Four of these posts hold the neck deck of a robot bust 240 mm above its floor plate, at the corners of a rectangle 96 mm wide and 72 mm deep; both plates have 5.5 mm holes there, the floor being 3 mm thick and the deck 5 mm. When someone pushes the forehead rearward with 50 N, 549 mm above the floor plate, the posts alone carry it, and one of them also has a 10 mm cable bundle tied to its side. The room is dry and heated, and forty are needed a year.

A plain round bar does this job: 16 mm aluminium, sawn a little long, faced square in a lathe to 240 mm and tapped M5 at both ends. A sawn end alone would bear on one edge, and the four posts under a deck must be equally long. There is nothing to mill, and a cable tie sits well on it.

Each post takes a quarter of the push, 12.5 N. Held at both ends it bends with 12.5 × 120 = 1500 N mm, which is only 1500 / 402 = 4 MPa. The tipping moment, taken at the posts' mid-height, adds 50 × 429 / 72 / 2 = 149 N of pull or thrust.

So strength does not set the diameter; the end joint does. A flat 16 mm face under an assumed 3 kN of screw preload stays closed up to about 3000 × 16 / 8 = 6000 N mm, four times the bending there.

The threads are 15 mm deep, with the core hole a little deeper. An M5 × 16 screw then has 13 mm of thread at the floor and 11 mm at the deck, which is ample in aluminium.

CAD program (CadQuery, mm):

```python
"""Column."""

import cadquery as cq

BASE_Z = 4
BASE_T = 3
BASE_TOP = BASE_Z + BASE_T
COLUMN_D = 16
NECK_DECK_Z = 247
PITCH, RUN_OUT = {2: 0.4, 2.5: 0.45, 3: 0.5, 4: 0.7, 5: 0.8, 16: 1}, 3  # of metric threads; a blind hole is drilled so many pitches deeper


def tapped(body, face, d, depth):
    """Blind threads from mouth, with the core hole that runs on below them."""
    body = body.faces(face).workplane(origin=(0, 0, 0)).hole(d, depth)
    return body.faces(face).workplane(origin=(0, 0, 0)).hole(d - PITCH[d], depth + RUN_OUT * PITCH[d])


COLUMN_L, COLUMN_THREAD = NECK_DECK_Z - BASE_TOP, 15

column = cq.Workplane("XY").circle(COLUMN_D / 2).extrude(COLUMN_L)
column = tapped(column, "<Z", 5, COLUMN_THREAD)
column = tapped(column, ">Z", 5, COLUMN_THREAD)

result = column
```
